When a robot arm's base axis overruns, this part on the turning turret must hit a fixed lug at 171° either way and absorb 360 J once; it may then be replaced. Heights count from the base's underside, radii from the axis. The turret offers a round spigot of 118 mm diameter, from 122 to 154.5 mm high, with two M8 threads at height 128.5, 29 mm either side of the middle. The lug reaches inward to radius 65 and hangs from the ceiling at 153.5 down to 142. Its flanks lean 10°, and its half width at the lower edge is 6.2 mm at radius 65 and 8.8 mm at radius 81. The housing's wall is at radius 81 and its deck at 108. The part enters through a window 88 mm wide and comes up through a gap in the deck 84 mm wide. We need 400 a year.

A rigid stop would turn 360 J into a huge force, so this one bends. Annealed 304 stretches far before it breaks. The finger is 16 mm wide radially and 10 mm thick at the lug's edge. Its flanks widen by 10° towards the root, so they lie flat on the lug and the bending spreads along the length. At height 126 it is 15.6 mm thick with a 16 mm lever; at an assumed 400 MPa it yields at about 24.5 kN. That is a bending moment of 391 N m, so if foot and lug hold, 360 J takes 53° of bend, while the tip would slip under the lug at about 58°. A finger 8 mm thick at the lug's edge would yield at about 18.5 kN and need 70°, but slip at about 56° with only some 290 J absorbed. The thicker finger would meet the lug 0.8° early, so the base's designer is asked to take 1 mm off each of the lug's flanks. That leaves its lower edge a half width of 5.2 mm at radius 65 and 7.8 mm at radius 81, and keeps the 171°.

The foot is a saddle on the spigot, 78 mm wide. At radius 71 the blow tries to turn it round the spigot with 1,740 N m; a test must show that the two M8 screws hold, that neither the foot, only 8.5 mm high beside the finger, nor the narrowed lug gives way first, and that the finger, which overlaps the lug by 9 mm in height, does not slip under it. The foot is the weak spot: by plain bending at 400 MPa its two sides, each 17 mm wide, yield at some 250 N m together, and would at 375 N m if they filled the 10.5 mm under the screw heads. Both are less than the finger's 391 N m, and far less than the blow's moment at the middle of the foot: 24.5 kN some 27 mm below the lug's edge makes some 660 N m. So the 360 J are not yet shown. The lead engineer must choose whether to test the foot as it is, or to have the turret's threads set higher to make room for a higher foot. Above its root the finger stands 1 mm clear of the spigot, so it is free to bend. At the flanks the root corners have a 6.5 mm radius, which suits the cutter and avoids a notch. Behind the finger the cut ends at height 126 in a 2 mm radius, for a sharp corner would be a notch where the bending is greatest. The piece is milled from flat bar.

The model, in CadQuery:

```python
"""Stop finger."""

import math
import cadquery as cq

J1_BEARING_D = 120
STOP_SEAT = 48.5
STOP_Y = 29
STOP_Z = 128.5
SCREW_CLEAR = 8.5
FINGER_T, FINGER_TAPER, FINGER_HALF, FINGER_TOP = 10, 10, 39, 151  # thickness at the lug's edge, slope of each flank, half the foot's width
LUG_Z = 142
BASE_CEILING = 153.5


def finger_flank(z):
    """Half the stop finger's thickness at that height."""
    return FINGER_T / 2 - (z - LUG_Z) * math.tan(math.radians(FINGER_TAPER))


SPIGOT_D = J1_BEARING_D - 2

FINGER_LOW, FINGER_OUT, FINGER_CORNER = 111, 76, 1  # the foot's underside, outer radius and corner radius
FINGER_EAR, FINGER_EAR_TOP, FINGER_STEP = 60, 137, 121.5  # the face under the screws' heads, its top and its bottom
FINGER_ROOT_Z, FINGER_ROOT_R, FINGER_BACK = 126, 6.5, 60  # above its root the finger stands clear of the spigot
FINGER_BACK_R = 2  # of the root corner behind the finger
NOTCH_LOW, NOTCH_HIGH = (finger_flank(z) + FINGER_ROOT_R / math.cos(math.radians(FINGER_TAPER)) for z in (FINGER_ROOT_Z, BASE_CEILING))
FINGER_NOTCH = [(NOTCH_LOW, FINGER_ROOT_Z), (NOTCH_LOW, BASE_CEILING), (NOTCH_HIGH, BASE_CEILING)]

# top of an ear
ear_top = (
    cq.Workplane("XY", origin=(-FINGER_BACK, STOP_Y, FINGER_EAR_TOP))
    .rect(42, 36)
    .extrude(FINGER_TOP - FINGER_EAR_TOP)
)

# way of a screw head
head_way = (
    cq.Workplane("YZ", origin=(-FINGER_OUT, STOP_Y, FINGER_STEP + 10))
    .rect(38, 20)
    .extrude(FINGER_OUT - FINGER_EAR)
)

# flank of the finger
flank = (
    cq.Workplane("YZ", origin=(-FINGER_OUT, 0, 0))
    .polyline(FINGER_NOTCH)
    .close()
    .offset2D(FINGER_ROOT_R)
    .extrude(FINGER_OUT - FINGER_EAR + 5)
)

# back of the finger
back = (
    cq.Workplane("XY", origin=(-FINGER_BACK, 0, FINGER_ROOT_Z))
    .box(FINGER_BACK - 46, 32, FINGER_TOP + 3 - FINGER_ROOT_Z, centered=(False, True, False))
    .edges("|Y")
    .fillet(FINGER_BACK_R)
)

# screw holes
screw_holes = (
    cq.Workplane("YZ", origin=(-FINGER_EAR, 0, 0))
    .pushPoints([(-STOP_Y, STOP_Z), (STOP_Y, STOP_Z)])
    .circle(SCREW_CLEAR / 2)
    .extrude(FINGER_EAR - STOP_SEAT)
)

foot_sides = cq.Workplane("XY", origin=(-FINGER_OUT, 0, FINGER_LOW - 1)).box(
    2 * FINGER_OUT, 2 * FINGER_HALF, FINGER_TOP - FINGER_LOW + 2, centered=(True, True, False)
)

piece = (
    cq.Workplane("XY", origin=(0, 0, FINGER_LOW))
    .circle(FINGER_OUT)
    .circle(SPIGOT_D / 2)
    .extrude(FINGER_TOP - FINGER_LOW)
    .intersect(foot_sides)
    .edges("|Z")
    .fillet(FINGER_CORNER)
)

for cutter in (ear_top, head_way, flank):
    piece = piece.cut(cutter).cut(cutter.mirror("XZ"))

result = piece.cut(back).cut(screw_holes)
```
